A heater's gas tap hangs behind a steel side wall, with its knob and hose connector reaching out through it. One part must hold the tap there and close its top. The datum is the spindle's axis on the tap's top face; z points to the wall.

- Tap: M3 threads at x ±12.5. The 9.95 mm spindle is pushed up against this part by 16 N; its 6 mm stem goes on through.
- Hose connector at x 38.5: its 14 mm collar and washer seal directly on the tap's top face.
- Wall near the knob: a sunk floor whose inner face lies at z 5, with 3.4 mm holes at y ±8.
- Wall beyond: inner face at z 9.8, with 4 mm holes at x 45.5, y ±23.5.
- A hand pushes the knob with up to 40 N, away from the wall.
- Damp sites; everything is screwed from outside; 50,000 a year.

The wall offers two levels, so the bracket meets both. A flat plate lies on the tap, and beside the hose connector two legs rise to feet at z 9.8. Near the knob two bought M3 standoffs, 5 mm long, clinch into 4.2 mm holes and reach the sunk floor. They stand 8 mm from the stem and take the 40 N push where it arises.

The plate also keeps the spindle in: its 6.6 mm hole passes the stem and stops the shoulder. This saves a separate cap. A 15 mm hole lets the connector's collar through to seal on the tap, with 4.5 mm of plate left on each side.

It is 1.5 mm galvanised steel, DX51D, made in a progressive die that overbends for springback. All bends have an inside radius of 1.5 mm. The feet have 2.8 mm holes for tapping screws, so no nut has to be held behind the wall.

CAD program (FreeCAD, mm):

```python
"""Valve bracket."""

import FreeCAD as App
import Part
from FreeCAD import Vector

SIDE_T = 1.2
PILOT = {2.9: 2.2, 3.5: 2.6, 4.2: 3.2}
CLEAR = {3: 3.4, 3.5: 4, 4: 4.5, 4.2: 4.8}
TAB = 13
BARB_X = 38.5
RECESS = 4.8
BRACKET_X, BRACKET_Y = 45.5, 23.5
BRACKET_T, STANDOFF_D, STANDOFF_L, STANDOFF_Y = 1.5, 4.2, 5, 8
LUG_X = 12.5
BODY_R = 11
STEM_D = 6
BARB_HOLE = 15
VALVE_DOWN = RECESS + SIDE_T + STANDOFF_L
LUGS, STANDOFFS = [(side * LUG_X, 0) for side in (-1, 1)], [(0, side * STANDOFF_Y) for side in (-1, 1)]


def block(x, length, width):
    """Box of full height, centred on (x, 0)."""
    return Part.makeBox(length, width, VALVE_DOWN, Vector(x - length / 2, -width / 2, 0))


def upright_edges(shape):
    return [e for e in shape.Edges if e.BoundBox.ZLength > VALVE_DOWN / 2]


def bend_edges(shape):
    """Edges along x, without those at the ends of the feet."""
    return [e for e in shape.Edges if e.BoundBox.XLength > BRACKET_X and abs(e.CenterOfMass.y) < BRACKET_Y]


t, foot = BRACKET_T, VALVE_DOWN - SIDE_T - BRACKET_T / 2
wall, end = BRACKET_Y - 7, BRACKET_Y + 5.5

# A strip that is folded alike on both sides of y = 0.
half = [
    (wall + t / 2, 0),
    (wall + t / 2, foot - t / 2),
    (end, foot - t / 2),
    (end, foot + t / 2),
    (wall - t / 2, foot + t / 2),
    (wall - t / 2, t),
]
outline = half + [(-y, z) for y, z in half[::-1]]
points = [Vector(-1.5 * BRACKET_X, y, z) for y, z in outline + outline[:1]]
strip = Part.Face(Part.makePolygon(points)).extrude(Vector(3 * BRACKET_X, 0, 0))
# inside of the bends
strip = strip.makeFillet(t, [e for e in bend_edges(strip) if t / 2 < e.CenterOfMass.z < foot])
# outside of the bends
strip = strip.makeFillet(2 * t, [e for e in bend_edges(strip) if not t / 2 < e.CenterOfMass.z < foot])

plate = block(0, 2 * LUG_X + 11, 2 * STANDOFF_Y + 12)
plate = plate.makeFillet(1.5, upright_edges(plate))
arm = block((BRACKET_X + 11.5) / 2, BRACKET_X + 11.5, 2 * BODY_R + 2)
arm = arm.makeFillet(3, upright_edges(arm))
tabs = block(BRACKET_X, TAB, 3 * BRACKET_Y)

holes = [(0, 0, STEM_D + 0.6), (BARB_X, 0, BARB_HOLE)]
holes += [(x, y, CLEAR[3]) for x, y in LUGS]
holes += [(x, y, STANDOFF_D) for x, y in STANDOFFS]
holes += [(BRACKET_X, side * BRACKET_Y, PILOT[3.5] + 0.2) for side in (-1, 1)]

bracket = strip.common(plate.multiFuse([arm, tabs]).removeSplitter())
bracket = bracket.cut([Part.makeCylinder(d / 2, VALVE_DOWN + 1, Vector(x, y, -1)) for x, y, d in holes])

result = bracket.removeSplitter()
Part.show(result)
```
